- Standing ring round a turning robot flange; it passes vacuum from a hose to the gripper. Datum: tool flange face, z up.
- The turning parts inside it:
  - crossed roller bearing, 200 × 226 × 13, from z = −51 to −38
  - seal for a 218 mm bore at z = −32.5
  - seal for a 201 mm bore at z = 22
- Air ports open between the seals, round z = −17.
- On one side a rubber grommet for a 38 mm pipe needs a 44 mm hole; opposite sits a vacuum switch with a G1/8 thread. Both are centred at z = −6.
- Free height: z = −56 to 38.
- Motion ±300° at up to 240°/s; vacuum 0.2 bar; carton dust.
- It rides at the arm's tip, so it should be light. 60 a year.

Everything inside is round and concentric, so the ring is turned, from hollow bar to save chips. Aluminium 6061-T6 keeps the arm's tip light. Bare aluminium would wear under the seals, which rub at nearly 0.5 m/s, so the ring is anodised.

Outside it is a plain 238 mm cylinder, 78 mm long. Inside it steps from the bearing seat to a 218 mm bore and then to 201 mm at the top. The bores narrow in one direction, so bearing seat and both seal bores can be turned in one chucking and run true to each other.

The wall round the air chamber is 10 mm, enough to hold the grommet and the switch's thread. The 44 mm hole spans z = −28 to 16. It just fits between the lower seal and the step at z = 17, so no seal crosses an edge. Unequal seal diameters make the vacuum push along the axis with only about 110 N, which the bearing takes.

The model, in OpenSCAD:

```openscad
// Swivel ring.

$fn = 360;
eps = 0.1;

SENSOR_PORT = 9.73;  // G1/8
SEAT_FIT = -0.03;  // seats of outer rings are bored to N7
SPACER = 56;
SWIVEL_OUTSIDE = 238;
SWIVEL_TOP = 27;
SWIVEL_BORE = 218;
SWIVEL_LIP = 17;
SWIVEL_GAP = 1;
SWIVEL_PORT = -6;
GROMMET = 44;
SWIVEL_BEARING = [200, 226, 13];
SWIVEL_SOLE = 5 - SPACER;
SWIVEL_SEAT = SWIVEL_SOLE + SWIVEL_BEARING[2];
edge = 0.8;  // lead-in on every edge that stands out

module ring() {
    outer = SWIVEL_OUTSIDE / 2;
    seat = (SWIVEL_BEARING[1] + SEAT_FIT) / 2;
    bore = SWIVEL_BORE / 2;
    lip = (SWIVEL_BEARING[0] + SWIVEL_GAP) / 2;

    rotate_extrude()
        polygon([
            // outside, upwards
            [outer - edge, SWIVEL_SOLE],
            [outer, SWIVEL_SOLE + edge],
            [outer, SWIVEL_TOP - edge],
            [outer - edge, SWIVEL_TOP],
            // lip
            [lip + edge, SWIVEL_TOP],
            [lip, SWIVEL_TOP - edge],
            [lip, SWIVEL_LIP + edge],
            [lip + edge, SWIVEL_LIP],
            // bore
            [bore, SWIVEL_LIP],
            [bore, SWIVEL_SEAT + edge],
            [bore + edge, SWIVEL_SEAT],
            // bearing seat
            [seat, SWIVEL_SEAT],
            [seat, SWIVEL_SOLE + edge],
            [seat + edge, SWIVEL_SOLE]
        ]);
}

// A radial hole from the right-hand side of the ring.
module port(d, depth) {
    translate([SWIVEL_OUTSIDE / 2 - depth, 0, SWIVEL_PORT])
        rotate([0, 90, 0])
            cylinder(d = d, h = depth + eps);
}

difference() {
    ring();

    // elbow
    port(GROMMET, 14);

    // switch
    mirror([1, 0, 0])
        port(SENSOR_PORT, 12);
}
```
